- The rear pylon of a model helicopter is two upright plates, 1.9 mm thick and 26 mm apart inside. Its front is open; this piece closes it and ties the two edges together.
- The front edges are straight and lean 21 degrees from upright. Along them, from a datum near the top, they run from 8 mm above to 90 mm below.
- M3 x 6 screws come through each plate from outside, 16 and 66 mm below the datum and 9.5 mm behind the edge.
- No hand or spanner reaches inside once the plates are up.
- Rotor loads go through other pieces; this one sees rotor wash, vibration and handling.
- Ten a year.

The gap and the blind screws call for a channel with captive threads. It is laser-cut from 1.52 mm 5052 and folded twice, which needs no tooling at ten a year, and the alloy bends at a radius equal to its thickness.

The outside width is 26 mm, so the lips lie against both plates and the web sits flush with their front edges. At 88 mm long it stays within the straight part of the edge. The lips are 14.5 mm deep, which leaves 5 mm of sheet behind each screw's centre.

Clinch nuts are pressed into 4.2 mm holes in the lips, so nobody has to hold a nut inside. Those holes are cut with the blank, more than 4 mm clear of the folds, so bending doesn't distort them. Four 10 mm holes in the web save about 1.3 g.

CAD program (CadQuery, mm):

```python
"""Pylon cover."""

import cadquery as cq

CLINCH_HOLE = 4.2  # for an M3 clinch nut
THIN = 1.52
NARROW = 13  # half the gap between the pylon's plates
COVER_L = 88
COVER_LIP = 14.5
COVER_SCREWS = (16, 66)
COVER_SCREW_IN = 9.5


def channel(length, width, lip):
    """A U of thin sheet along x, its lips running in y and its web across z."""
    inside = (
        cq.Workplane("XY", origin=(0, 0, THIN))
        .box(length, lip - THIN, width - 2 * THIN, centered=False)
        .edges("|X and >Y")
        .fillet(THIN)
    )
    return (
        cq.Workplane("XY")
        .box(length, lip, width, centered=False)
        .edges("|X and >Y")
        .fillet(2 * THIN)
        .cut(inside)
    )


def make_pylon_cover():
    """x runs down the pylon's front edges from the datum, y forward, with those edges at y = 14.5, and z across from the left plate."""
    cover = channel(COVER_L, 2 * NARROW, COVER_LIP).edges("|Z and <Y").fillet(2)
    web_holes = (
        cq.Workplane("XZ", origin=(COVER_L / 2, 0, NARROW))
        .rarray(21, 1, 4, 1)
        .circle(5)
        .extrude(-COVER_LIP)
    )
    screw_holes = (
        cq.Workplane("XY")
        .pushPoints([(s, COVER_LIP - COVER_SCREW_IN) for s in COVER_SCREWS])
        .circle(CLINCH_HOLE / 2)
        .extrude(2 * NARROW)
    )
    return cover.cut(web_holes).cut(screw_holes)


result = make_pylon_cover()
```
